The rack in a culture incubator comes out for cleaning as two separate side frames. Once they are back inside, something must hold their feet at the right distance.

- Each frame offers a level 6 mm round rail, running front to back, 41 mm above the chamber floor. The two rails are parallel, 296 mm apart between centres.
- The link must stop them from moving apart and from moving together. The loaded shelf presses them together with about 5 N.
- It is fitted and removed by hand, without tools, from above.
- One goes near the front and one near the rear, 12 mm from a frame's upright rods of 6 mm; keep clear of these, and of the 6 mm tray stop that lies across the top of the rail between them and the link, its centre 6 mm from the link's.
- Nothing may touch the chamber floor.
- Humid air, spills, 70% ethanol, 120 °C dry heat for 4 hours.
- 1,200 a year.

No tools and two directions to hold: that calls for a hook at each end that drops over the rail. One 5 mm stainless rod makes both hooks and the bar between them, with no joint to trap dirt.

Each hook has an inside radius of 3.25 mm, which gives each rail 0.5 mm of play. With 3 mm, the rail's own, there is none, and a hook bent only 0.1 mm too narrow will not go over the rail by hand. On the inner side the rod runs down until its centre is 16 mm below the hook's; on the outer side a tip reaches 10 mm down. The rail is held between the two, so the frames can neither spread nor close by more than 0.5 mm. Lifting the rod by 13.25 mm frees it.

The tight hook decides the condition of the metal. Bending 5 mm rod to a centreline radius of 5.75 mm stretches its outside by 2.5/5.75 = 43%, so I use annealed wire.

The bar passes 22 mm above the chamber floor, which leaves room for a cloth. Polishing makes the rod easy to wipe.

The model, in CadQuery:

```python
"""Tie rod. The origin lies midway between the rails, level with the hooks' centres, 40.75 mm above the chamber floor.

The hooks hang on the rails, whose centres are 0.25 mm higher.
"""

import cadquery as cq

ROD = 6
TIE_ROD = 5
CROSSING = ROD - 0.04  # resistance welds sink the rods together
STUB_X = 142
TIE_DROP = 16
HOOK_R = 5.75  # leaves the rail 0.5 of play, so that the hook goes on by hand
HOOK_TIP = 10

rail = STUB_X + CROSSING
path = (
    cq.Workplane("XZ")
    .moveTo(-rail - HOOK_R, -HOOK_TIP)
    .lineTo(-rail - HOOK_R, 0)
    .threePointArc((-rail, HOOK_R), (-rail + HOOK_R, 0))
    .lineTo(-rail + HOOK_R, -TIE_DROP + HOOK_R)
    .tangentArcPoint((HOOK_R, -HOOK_R))
    .lineTo(rail - 2 * HOOK_R, -TIE_DROP)
    .tangentArcPoint((HOOK_R, HOOK_R))
    .lineTo(rail - HOOK_R, 0)
    .threePointArc((rail, HOOK_R), (rail + HOOK_R, 0))
    .lineTo(rail + HOOK_R, -HOOK_TIP)
)

result = (
    cq.Workplane("XY", origin=(-rail - HOOK_R, 0, -HOOK_TIP))
    .circle(TIE_ROD / 2)
    .sweep(path)
)
```
